A robot's torso has a chest plate and a back plate, each 8 mm thick with 120 mm between them. We need the piece that closes each side low down and stops the two from shearing past each other.

Datum: the middle of the torso's lower edge. M4 threads lie in the plates' edges, 64 mm to either side of the middle, at heights of 15 to 75 mm in steps of 10. The plates flare outward from about 100 mm up, so stay below that. Display panels are fixed to this piece at four 3 mm holes, 52 mm to either side of the middle, at heights of 8 and 80 mm.

A battery sits inside. On the left it comes out through this side, so the piece must come off with a hex key. An 8 mm wide foam strip on the pack, 100 mm long and centred 81 mm up, must find a surface to press on.

Lifting the robot by its back puts up to 180 N of shear on each side. Indoors; 100 a year.

Shear between two plates is best taken by a flat panel across their edges, so this is a 4 mm plate of 6061-T6, 136 × 86 mm, laser-cut. No bend or milling is needed, and one shape serves both sides.

Four triangular windows leave an X of diagonals 9 to 11 mm wide. If one diagonal took all the shear, it would see 180/sin 34° = 322 N on 9 × 4 mm, about 9 MPa. The windows stop at 77 mm, so the solid band above them backs the foam strip over its whole width.

All fourteen threads are used, through 4.5 mm holes. That makes a stiff joint, but it also means fourteen screws to change a battery. The holes sit 4 mm from the edge, because the plates they meet are 8 mm thick; 1.75 mm of metal remains outside them.

CAD program (CadQuery, mm):

```python
"""Side brace."""

import cadquery as cq

CLEAR = {3: 3.4, 4: 4.5, 5: 5.5, 8: 9}
R_POCKET = 3.5
TORSO_IN = 60
PLATE_T = 8
SIDE_T = 4
TORSO_OUT, EDGE_Y = TORSO_IN + PLATE_T, TORSO_IN + PLATE_T / 2
BRACE_H, BRACE_SCREWS, BRACE_HOLES = 86, [15 + 10 * k for k in range(7)], [(52, 8), (52, 80)]
BRACE_WINDOWS = [[(-44, 77), (44, 77), (0, 50)], [(-44, 11), (44, 11), (0, 38)], [(56, 74), (11, 44), (56, 14)], [(-56, 74), (-11, 44), (-56, 14)]]


def both_sides(points):
    return points + [(-x, y) for x, y in points]


def edge_screws(heights):
    return [(x, y) for x in (-EDGE_Y, EDGE_Y) for y in heights]


brace = (
    cq.Workplane("XY")
    .box(2 * TORSO_OUT, BRACE_H, SIDE_T, centered=(True, False, False))
    .edges("|Z and >Y")
    .fillet(3)
)

for points in BRACE_WINDOWS:
    window = cq.Workplane("XY").polyline(points).close().extrude(SIDE_T).edges("|Z").fillet(R_POCKET)
    brace = brace.cut(window)

brace = (
    brace.faces(">Z")
    .workplane(origin=(0, 0, SIDE_T))
    .pushPoints(edge_screws(BRACE_SCREWS))
    .hole(CLEAR[4])
    .pushPoints(both_sides(BRACE_HOLES))
    .hole(3)  # for the display panels
)

result = brace
```
